Behind a strain wave reducer in a robot's wrist, the input shaft needs a bearing and its grease needs a lid. Distances count from the rear face of the reducer's 138 mm flange, positive away from it. The flange has eight M6 screws on a 126 mm circle, with 10 mm heads, and a 100 mm spigot that stands out 2 mm. Inside, the turning wave generator ends at -6 mm; outside, a belt wheel's rim begins at +12. The shaft is 12 mm thick in a 12 x 28 x 8 mm ball bearing at +2.5 to +10.5, and 16 mm under a 16 x 28 x 6 mm seal at -5 to +1. Thrust reaches about 250 N either way and belt pull about 350 N. Grease must be refilled from outside through an M8x1 plug. The yearly number is 300.

Everything here is round and must run true to the reducer, so the plate is turned from 6061 bar. A 100 mm recess, 2.5 mm deep, fits over the reducer's spigot and centres it.

Bearing and seal share one 27.98 mm bore. The bearing rests against a 1 mm lip on the outside and is held by a circlip on the inside, so thrust is taken both ways; 250 N on the lip's root gives 250 / (π x 28 x 1) = 3 MPa.

The rim under the screws is 5 mm thick. Beyond it the body narrows to 110 mm, which leaves the heads 3 mm. It ends at +11.5, half a millimetre before the belt wheel. The grease thread sits 30 mm from the axis, where the web is 9 mm thick.

The part in build123d (millimetres):

```python
"""Input plate. The rear face of the reducer's flange, the brief's zero, lies at z = 80; +z points away from the reducer."""

import math
from collections import namedtuple
from build123d import *

X, Y, Z = Vector(1, 0, 0), Vector(0, 1, 0), Vector(0, 0, 1)


def facing(way, x=0, y=0, z=0, across=None):
    """A plane through a point that looks the given way."""
    return Plane((x, y, z), across or (Y if abs(way.X) > 0.99 else X), way)


def polar(r, angle):
    return r * math.cos(math.radians(angle)), r * math.sin(math.radians(angle))


def spots(on, *points):
    """Planes parallel to a face, one at each point on it."""
    return [Plane(on.from_local_coords(p), on.x_dir, on.z_dir) for p in points]


def ring(on, d, count, first=0):
    return spots(on, *(polar(d / 2, first + 360 * k / count) for k in range(count)))


Seat = namedtuple("Seat", "on d depth above fit", defaults=(0, 8, False))
Spigot = namedtuple("Spigot", "on d outer depth fit", defaults=(False,))
Pocket = namedtuple("Pocket", "on outline depth above", defaults=(0, 8))
Groove = namedtuple("Groove", "on outline")
Track = namedtuple("Track", "on r width half depth")  # an arc of so many degrees either side of the face's x axis
Vee = namedtuple("Vee", "on angle depth length")  # along the face's x axis
ClipGroove = namedtuple("ClipGroove", "on clip")  # "on" is the flank that the circlip lies against
Mouth = namedtuple("Mouth", "on d")  # the lead-in of a bore that is cut from its other end
Spot = namedtuple("Spot", "at d above", defaults=(8,))
Drill = namedtuple("Drill", "at d depth ream point", defaults=(False, 140))
Tap = namedtuple("Tap", "at m depth pitch", defaults=(None,))
Screws = namedtuple("Screws", "at m length grip kind", defaults=("ISO4762",))
Circlip = namedtuple("Circlip", "d t groove slot lug back hole gap")
Reducer = namedtuple("Reducer", "d rear_pilot pilot under over front length circle count m output bolt_circle bolts bolt bore")
PITCH = {3: 0.5, 4: 0.7, 5: 0.8, 6: 1, 8: 1.25, 10: 1.5, 12: 1.75, 16: 2, 20: 2.5}
CLEAR = {3: 3.4, 4: 4.5, 5: 5.5, 6: 6.6, 8: 9, 10: 11, 12: 13.5, 16: 17.5, 20: 22}
CARRIER_CLIP = Circlip(28, 1.2, 29.4, 1.3, 4.8, 2.9, 2, 5.4)
STOCK = 3  # machining stock on castings
LEAD_IN = 0.5
SEAT_TIGHT = 0.02
GROOVE_W = 3
GROOVE_DEEP = 1.5
GREASE_M = 8
GREASE_PITCH = 1


def clearance(s):
    return Drill(s.at, CLEAR[s.m], s.grip + 1)


def moved(where, s):
    """A set of screws or holes, carried to another place."""
    return s._replace(at=[Plane(where * p.location) for p in s.at])


def thicker(s, by, length):
    """The same screws, with one more piece under their heads."""
    return s._replace(at=[p.offset(by) for p in s.at], length=length, grip=s.grip + by)


def oblong(x0, x1, y0, y1, r=None):
    return [(x, y, r) if r else (x, y) for x, y in ((x0, y0), (x1, y0), (x1, y1), (x0, y1))]


WRIST_GEAR = Reducer(d=138, rear_pilot=100, pilot=113, under=2, over=12, front=39, length=42, circle=126, count=8, m=6,
                     output=80, bolt_circle=50, bolts=12, bolt=6, bore=26)
WAVE_BACK = 8


def case_screws(on, gear, length, from_behind=False):
    seat = Plane(on.offset(gear.under).origin, on.x_dir, -on.z_dir) if from_behind else on.offset(gear.over)
    return Screws(ring(seat, gear.circle, gear.count, 180 / gear.count), gear.m, length, gear.over - gear.under)


SPINDLE_BEARING = (12, 28, 8)
INPUT_PLATE_T = 5
A4_PLATE_WEB = 13
CARTRIDGE_BORE = 24
A5_GEAR = facing(X, x=-82)
INPUT_BEARING_AT = 0.5 - A5_GEAR.origin.X
INPUT_SEAL_AT = 1 - A5_GEAR.origin.X - WAVE_BACK
A5_CASE_SCREWS = thicker(case_screws(A5_GEAR, WRIST_GEAR, 0, True), INPUT_PLATE_T, 25)
INPUT_PLATE_CUTS = [clearance(moved(facing(-X).location.inverse(), A5_CASE_SCREWS))]


def shape(outline):
    """A flat face: a circle (x, y, d), two circles with their tangents, or a list of corners (x, y) or (x, y, rounding)."""
    with BuildSketch(mode=Mode.PRIVATE) as flat:
        if isinstance(outline, list):
            turn = sum(a[0] * b[1] - a[1] * b[0] for a, b in zip(outline, [*outline[1:], outline[0]]))
            Polygon(*[c[:2] for c in outline][:: 1 if turn > 0 else -1], align=None)
            for x, y, *rounding in outline:
                if rounding:
                    fillet(flat.vertices().sort_by_distance((x, y, 0))[0], rounding[0])
        elif len(outline) == 3:
            with Locations(outline[:2]):
                Circle(outline[2] / 2)
        else:
            (x0, y, d0), (x1, _, d1) = outline
            angle = math.degrees(math.acos((d0 - d1) / 2 / (x1 - x0)))
            (u0, v0), (u1, v1) = polar(d0 / 2, angle), polar(d1 / 2, angle)
            with BuildLine():
                Line((x0 + u0, y - v0), (x1 + u1, y - v1))
                ThreePointArc((x1 + u1, y - v1), (x1 + d1 / 2, y), (x1 + u1, y + v1))
                Line((x1 + u1, y + v1), (x0 + u0, y + v0))
                ThreePointArc((x0 + u0, y + v0), (x0 - d0 / 2, y), (x0 + u0, y - v0))
            make_face()
    return flat.sketch.face()


def turned(outline, on=Plane.XY):
    """A body turned about the plane's normal, from corners (radius, height)."""
    return on * Solid.revolve(Plane.XZ * shape(outline), 360, Axis.Z)


def prism(outline, on, length, taper=0):
    """An outline drawn out along the plane's normal."""
    if taper:
        return Solid.extrude_taper(on * shape(outline), on.z_dir * length, taper)
    return Solid.extrude(on * shape(outline), on.z_dir * length)


def rod(on, d, start, end):
    return Solid.make_cylinder(d / 2, end - start, on.offset(start))


def arc_bar(on, inner, outer, half, start, end):
    """A piece of a ring, so many degrees either side of the plane's x axis."""
    return on * (Rot(0, 0, -half) * Solid.revolve(Plane.XZ * shape(oblong(inner, outer, start, end)), 2 * half, Axis.Z))


def tap_drill(cut):
    """Diameter and depth of the hole that is drilled for a thread."""
    pitch = cut.pitch or PITCH[cut.m]
    return round(cut.m - pitch + 0.01, 1), cut.depth + 3 * pitch


def drilled(d, depth, point=140):
    return [(d / 2, -depth), (0, -depth - d / 2 / math.tan(math.radians(point / 2)))]


def removed(cut):
    """The metal that one machined feature takes away."""
    if isinstance(cut, Seat):
        r = cut.d / 2
        mouth = [(r + LEAD_IN, cut.above), (r + LEAD_IN, 0), (r, -LEAD_IN)] if cut.fit else [(r, cut.above)]
        return [turned([(0, cut.above), *mouth, (r, -cut.depth), (0, -cut.depth)], cut.on)]
    if isinstance(cut, Spigot):
        r, over = cut.d / 2, STOCK + 1
        tip = [(r - LEAD_IN, over), (r - LEAD_IN, 0), (r, -LEAD_IN)] if cut.fit else [(r, over)]
        return [turned([*tip, (r, -cut.depth), (cut.outer / 2, -cut.depth), (cut.outer / 2, over)], cut.on)]
    if isinstance(cut, Pocket):
        return [prism(cut.outline, cut.on.offset(-cut.depth), cut.depth + cut.above)]
    if isinstance(cut, Groove):
        way = shape(cut.outline).outer_wire()
        return [Solid.extrude(cut.on.offset(1) * Face(way.offset_2d(GROOVE_W / 2), [way.offset_2d(-GROOVE_W / 2)]), cut.on.z_dir * (-1 - GROOVE_DEEP))]
    if isinstance(cut, Track):
        return [arc_bar(cut.on, cut.r - cut.width / 2, cut.r + cut.width / 2, cut.half, -cut.depth, STOCK + 1)]
    if isinstance(cut, Vee):
        half = (cut.depth + 1) * math.tan(math.radians(cut.angle / 2))
        return [cut.on * prism([(-half, 1), (0, -cut.depth), (half, 1)], facing(X, x=-cut.length / 2), cut.length)]
    if isinstance(cut, ClipGroove):
        return [turned(oblong(cut.clip.groove / 2, cut.clip.d - cut.clip.groove / 2, 0, cut.clip.slot), cut.on)]
    if isinstance(cut, Mouth):
        return [turned([(0, 0), (cut.d / 2 + LEAD_IN, 0), (cut.d / 2 - LEAD_IN, -2 * LEAD_IN), (0, -2 * LEAD_IN)], cut.on)]
    if isinstance(cut, Spot):
        return [rod(p, cut.d, 0, cut.above) for p in cut.at]
    if isinstance(cut, Drill):
        if cut.d > 25:  # bored, with a flat floor
            return [rod(p, cut.d, -cut.depth, 1) for p in cut.at]
        return [turned([(0, 1), (cut.d / 2, 1), *drilled(cut.d, cut.depth, cut.point)], p) for p in cut.at]
    core, depth = tap_drill(cut)
    return [turned([(0, 1), (cut.m / 2, 1), (cut.m / 2, -cut.depth), (core / 2, -cut.depth), *drilled(core, depth)], p) for p in cut.at]


def machine(cuts):
    """Cuts machined features from the part that is being built."""
    for cut in cuts:
        add(removed(cut), mode=Mode.SUBTRACT, clean=False)


def stepped(start, steps, inside=False, lead=LEAD_IN):
    """The outline of a row of diameters, each free edge with its lead-in chamfer."""
    way, points = -1 if inside else 1, []
    for k, (d, end) in enumerate(steps):
        r = d / 2
        free = [k == 0 or (d - steps[k - 1][0]) * way > 0, k == len(steps) - 1 or (d - steps[k + 1][0]) * way > 0]
        points += [(r - way * lead, start), (r, start + lead)] if free[0] else [(r, start)]
        points += [(r, end - lead), (r - way * lead, end)] if free[1] else [(r, end)]
        start = end
    return points


Lathe = namedtuple("Lathe", "start outside inside lead", defaults=((), LEAD_IN))
INPUT_FLANGE, INPUT_LIP = -A5_GEAR.origin.X - WRIST_GEAR.under, INPUT_BEARING_AT + SPINDLE_BEARING[2]
INPUT_BOSS = 40
INPUT_PLATE = Lathe(INPUT_SEAL_AT, [(INPUT_BOSS, INPUT_FLANGE), (WRIST_GEAR.d, INPUT_FLANGE + INPUT_PLATE_T), (110, INPUT_LIP + 1)],
                    [(SPINDLE_BEARING[1] - SEAT_TIGHT, INPUT_LIP), (CARTRIDGE_BORE, INPUT_LIP + 1)])
INPUT_RECESS = Spigot(facing(-Z, z=INPUT_FLANGE), INPUT_BOSS, WRIST_GEAR.rear_pilot, INPUT_BEARING_AT - INPUT_FLANGE)
INPUT_GROOVE = ClipGroove(facing(-Z, z=INPUT_BEARING_AT), CARRIER_CLIP)
A4_FILL, A5_FILL = (Tap([facing(Z, x=x, z=z)], GREASE_M, 14, GREASE_PITCH) for x, z in ((41, A4_PLATE_WEB), (30, INPUT_LIP + 1)))
size = INPUT_PLATE
cuts = [INPUT_RECESS, INPUT_GROOVE, *INPUT_PLATE_CUTS, A5_FILL]

bore = stepped(size.start, size.inside, True, size.lead)[::-1] or [(0, size.outside[-1][1]), (0, size.start)]
with BuildPart() as part:
    with BuildSketch(Plane.XZ):
        add(shape(stepped(size.start, size.outside, lead=size.lead) + bore))
    revolve(axis=Axis.Z)
    machine(cuts)

result = part.part
```
